Two upright plates, 88 apart inside, carry a breaker's closing linkage on foot bars 12.7 thick and 118 long, centred at −13; this is the left one, 400 a year. In mm rearward/up from the lifter's axis and the deck, it takes M8 screws at −165.8 and −54.8, each 40 and 84 up, and at 32.5/24 and 32.5/49; M6 at −91/110 and 2.6/148.3; 12.65 journals at −91/132 and 74.5/75; a 22 bearing at −135/115; rods of 12.65 at −109/23 and 9.48 at 72/18; an M8 prop pivot at 2.6/25, whose 6 post swings from upright 12° rearward at radius 25; and 6 pins at −39/50, −29/161, −27/110. A trip bar rests at 58, 8.5 to 27.5 up, a tray lies 187 up on M5 screws 21 outboard at −137 and −109, and a fault puts 13.5 kN on both plates' −91/132 journals together.

Nearly everything here is a hole whose place matters to its neighbours, so I want one flat plate and one drilling jig. S235 of 4.76 is enough at the worst journal: 13,500 / 2 / (12.65 × 4.76) = 112 MPa.

The outline is laser-cut round the holes, with a notch at the rear where the trip bar rests. At the top a flange 54 long is bent outward to carry the tray, which saves a separate bracket.

The foot bar is welded to the outside. I stop the plate's lower edge 5 above the deck, which leaves room for a second fillet weld underneath, so the joint is held on both sides. Welding pulls the plate, so the bores are drilled and reamed afterwards. The prop's post gets a straight slot 6.4 wide, since over 12° its arc rises only 0.14 above the chord.

CAD program (build123d, mm):

```python
"""Left plate."""

import math
from build123d import *

def turned(point, angle, about=(0, 0)):
    """A point given from a pivot, turned about it."""
    c, s = math.cos(math.radians(angle)), math.sin(math.radians(angle))
    return (about[0] + point[0] * c - point[1] * s, about[1] + point[0] * s + point[1] * c)


def polar(radius, angle, about=(0, 0)):
    return turned((radius, 0), angle, about)


def span(size, middle=0):
    return (middle - size / 2, middle + size / 2)


def heading(a, b):
    return math.degrees(math.atan2(b[1] - a[1], b[0] - a[0]))


def corner(a, b, opposite):
    """The angle of a triangle between its sides a and b."""
    return math.degrees(math.acos((a * a + b * b - opposite * opposite) / (2 * a * b)))


GA14 = 1.9
GA11 = 3.04
PLATE_3 = 4.76
PLATE_12 = 19.05
CLEAR = {2.5: 2.7, 3: 3.4, 4: 4.5, 5: 5.5, 6: 6.6, 8: 9, 10: 11, 12: 13}
RUN = 0.05
PLAY = 0.3
SIDES = (-1, 1)
DECK_Z = 291
LOWER_Z = 338
HINGE, OPENING = (-130, LOWER_Z), 17
CROSSBAR = (-44, 80)
BOSS_D = 46
MECH_IN, MECH_T, MECH_TOP = 44, PLATE_3, 478
MECH_FOOT = (45, 118)
MECH_FOOT_Y = -296
SHAFT_Z = 346
HANDLE_TURN = 90
CRANK_Y = -328
CRANK_R = 31
CRANK_START = 193
CRANK_PIN_XZ = polar(CRANK_R, CRANK_START, (0, SHAFT_Z))
LIFT = polar(CRANK_R, CRANK_START - HANDLE_TURN, (0, SHAFT_Z))[1] - CRANK_PIN_XZ[1]
BLOCK_T = PLATE_12
BLOCK_Z = (320, 386)
BLOCK_BOLT_Z = (331, 375)
CRADLE_PIVOT = (-374, 423)
TOGGLE_PIVOT = (-330, 419.5)
TOGGLE_L = 50
LINK_L = 106.5
PIN_D = 10
KNEE_ROLLER_D = 28
BAR_OPEN, BAR_CLOSED = turned(CROSSBAR, OPENING, HINGE), turned(CROSSBAR, 0, HINGE)
LATCHED = 3.5  # at rest the cradle stands so many degrees off the latch, which lets the latch turn back under its tail
CRADLE_ARM = (TOGGLE_PIVOT[0] - CRADLE_PIVOT[0], TOGGLE_PIVOT[1] - CRADLE_PIVOT[1])
KNEE_OPEN, KNEE_CLOSED = (polar(TOGGLE_L, heading(pivot, bar) - corner(TOGGLE_L, math.dist(pivot, bar), LINK_L), pivot)
                          for pivot, bar in ((TOGGLE_PIVOT, BAR_OPEN), (turned(CRADLE_ARM, LATCHED, CRADLE_PIVOT), BAR_CLOSED)))
CRADLE_STOP_R = 22
LIFTER_Y = -283
KNEE_SLOT_Z = span(KNEE_ROLLER_D + 2 * RUN, KNEE_OPEN[1])
GUIDE_BAR_Y = (-260, -241)
LIFTER_BOLTS = [(sum(GUIDE_BAR_Y) / 2, z) for z in (315, 340)]
PROP_PIVOT, PROP_SWING, PROP_POST_R = (KNEE_CLOSED[0], 316), 12, 25
BUFFER_D = 30
BUFFER = polar((BOSS_D + BUFFER_D) / 2, 250, BAR_OPEN)
CROSS_PINS = [polar(CRADLE_STOP_R, 270, CRADLE_PIVOT), (KNEE_CLOSED[0], KNEE_SLOT_Z[1] + GA11 + LIFT + PLAY + PIN_D / 2)]
LATCH = (-418, 406)
JOURNAL_D = 12.7
LATCH_BEARING = (8, 22, 7, 25, 1.5)
PADDLE_WINDOW = ((-429, -407), (368, 383))
TRIP_SHAFT = (-211, 309)
LINK_STUDS = [(y, 376) for y in (-376, -250)]
TRIP_BAR_FACE = -225
ANCHOR = (-392, 314)
ANCHOR_D = 12.7
BRIGHT_D = 9.525
POST_D = 6
POST_GROOVE = 33
CRADLE_ANCHOR, LATCH_ANCHOR, PROP_ANCHOR = (-312, 452), (-378, 441), (-322, PROP_PIVOT[1] + PROP_POST_R)
CRANK_ANCHOR, HANDLE_ANCHOR = ((y, 452) for y in (CRANK_Y + 8 - POST_GROOVE, ANCHOR[0]))
FLAG_PIVOT = (-310, 401)
COVER_FACE = -465
COVER_T = GA14
FRONT_PLATE_Y = COVER_FACE + COVER_T
BLOCKS_Y = (FRONT_PLATE_Y + PLATE_3, CRANK_Y - PLAY - BLOCK_T)
TRAY_BOLTS_XY = [(s * 65, y) for s in SIDES for y in (-420, -392)]


def yz(x, at=(0, 0, 0)):
    return Plane((x - at[0], -at[1], -at[2]), x_dir=(0, 1, 0), z_dir=(1, 0, 0))


def xz(y, at=(0, 0, 0)):
    """Seen from the front; it extrudes toward the front."""
    return Plane((-at[0], y - at[1], -at[2]), x_dir=(1, 0, 0), z_dir=(0, -1, 0))


def xy(z, at=(0, 0, 0)):
    return Plane((-at[0], -at[1], z - at[2]), x_dir=(1, 0, 0), z_dir=(0, 0, 1))


def outline(plane, points):
    """A closed outline; a point's third value is the radius of that corner."""
    if sum(a[0] * b[1] - a[1] * b[0] for a, b in zip(points, [*points[1:], points[0]])) < 0:
        points = points[::-1]
    corners = []
    for before, here, after in zip([points[-1], *points], points, [*points[1:], points[0]]):
        p = Vector(here[:2])
        if len(here) < 3 or not here[2]:
            corners.append([p])
            continue
        a, b = (Vector(before[:2]) - p).normalized(), (Vector(after[:2]) - p).normalized()
        half = math.acos(a.dot(b)) / 2
        leg = here[2] / math.tan(half)
        corners.append([p + a * leg, p + (a + b).normalized() * (here[2] / math.sin(half) - here[2]), p + b * leg])
    edges = []
    for here, after in zip(corners, [*corners[1:], corners[0]]):
        if len(here) == 3:
            edges.append(Edge.make_three_point_arc(*here))
        if (after[0] - here[-1]).length > 1e-6:
            edges.append(Edge.make_line(here[-1], after[0]))
    return plane * Face(Wire(edges))


def oblong(plane, u, v, radius=0):
    return outline(plane, [(u[0], v[0], radius), (u[1], v[0], radius), (u[1], v[1], radius), (u[0], v[1], radius)])


def disc(plane, d, at=(0, 0)):
    return plane * Pos(*at) * Face(Wire.make_circle(d / 2))


def strip(plane, path, t, radius):
    """The section of bent sheet about its middle line; a point's third value is its own inside radius."""
    left, right = [], []
    for k, point in enumerate(path):
        into = heading(path[k - 1], point) if k else heading(point, path[1])
        turn = (heading(point, path[k + 1]) - into + 180) % 360 - 180 if k + 1 < len(path) else 0
        inside = point[2] if len(point) > 2 else radius
        for edge, side in ((left, 1), (right, -1)):
            spot = polar(t / 2 / math.cos(math.radians(turn / 2)), into + turn / 2 + side * 90, point)
            edge.append((*spot, 0 if abs(turn) < 1e-6 else inside if turn * side > 0 else inside + t))
    return outline(plane, left + right[::-1])


def link(plane, a, a_radius, b, b_radius):
    """Two round ends joined by their tangents."""
    way, spread = heading(a, b), math.degrees(math.acos((a_radius - b_radius) / math.dist(a, b)))
    first = [polar(a_radius, way + t, a) for t in (spread, 180, -spread)]
    second = [polar(b_radius, way + t, b) for t in (-spread, 0, spread)]
    return plane * Face(Wire([Edge.make_three_point_arc(*first), Edge.make_line(first[2], second[0]),
                              Edge.make_three_point_arc(*second), Edge.make_line(second[2], first[0])]))


def cut(sketch, depth, **options):
    extrude(sketch, depth, mode=Mode.SUBTRACT, **options)


def drill(plane, d, points, depth):
    cut([disc(plane, d, point) for point in points], depth)


BLOCK_BOLTS = [(y + BLOCK_T / 2, z) for y in BLOCKS_Y for z in BLOCK_BOLT_Z]
PROP_POST = polar(PROP_POST_R, 90, PROP_PIVOT)
s = -1

at, h, web = (s * MECH_IN, LIFTER_Y, DECK_Z), MECH_T / 2, s * (MECH_IN + MECH_T / 2)
side, t, low, high = yz(s * MECH_IN, at), s * MECH_T, DECK_Z + 12, MECH_TOP - 13
sole = [(y, DECK_Z + 5, 2) for y in span(MECH_FOOT[1], MECH_FOOT_Y)]  # leaves room for the foot's lower fillet weld
notch = [(-231, low, 2), (TRIP_BAR_FACE, 314), (TRIP_BAR_FACE, 325, 1.5), (-216, 325, 1.5), (-220.5, 311, 5), (-220.5, 297, 8)]  # the trip bar rests in it
with BuildPart() as plate:
    extrude(outline(side, [(BLOCKS_Y[0], BLOCK_Z[0] - 2, 2), (-400, low, 10), *sole, *notch, (-196, 297, 8), (-196, 380, 6),
                           (-218, 386, 8), (-262, high, 12), (-434, high), (-434, 390, 4), (BLOCKS_Y[0], 388, 2)]), t)
    extrude(strip(xz(-380, at), [(web, high), (web, MECH_TOP - h), (s * 76, MECH_TOP - h)], MECH_T, MECH_T), 54)
    drill(xy(MECH_TOP, at), CLEAR[5], [p for p in TRAY_BOLTS_XY if p[0] * s > 0], -MECH_T)
    drill(side, CLEAR[8], BLOCK_BOLTS + LIFTER_BOLTS, t)
    drill(side, CLEAR[6], CROSS_PINS, t)
    drill(side, JOURNAL_D, [CRADLE_PIVOT, BUFFER], t)
    drill(side, LATCH_BEARING[1], [LATCH], t)
    drill(side, ANCHOR_D, [ANCHOR], t)
    drill(side, BRIGHT_D, [TRIP_SHAFT], t)
    drill(side, 8.1, [PROP_PIVOT], t)
    drill(side, POST_D, [PROP_ANCHOR], t)
    cut(link(side, PROP_POST, 3.2, polar(PROP_POST_R, 90 - PROP_SWING, PROP_PIVOT), 3.2), t)
    if s < 0:
        drill(side, POST_D, [CRADLE_ANCHOR, FLAG_PIVOT], t)
    else:
        drill(side, POST_D, [CRANK_ANCHOR, HANDLE_ANCHOR, LATCH_ANCHOR, *LINK_STUDS], t)
        cut(oblong(side, *PADDLE_WINDOW, 1), t)

result = plate.part
```
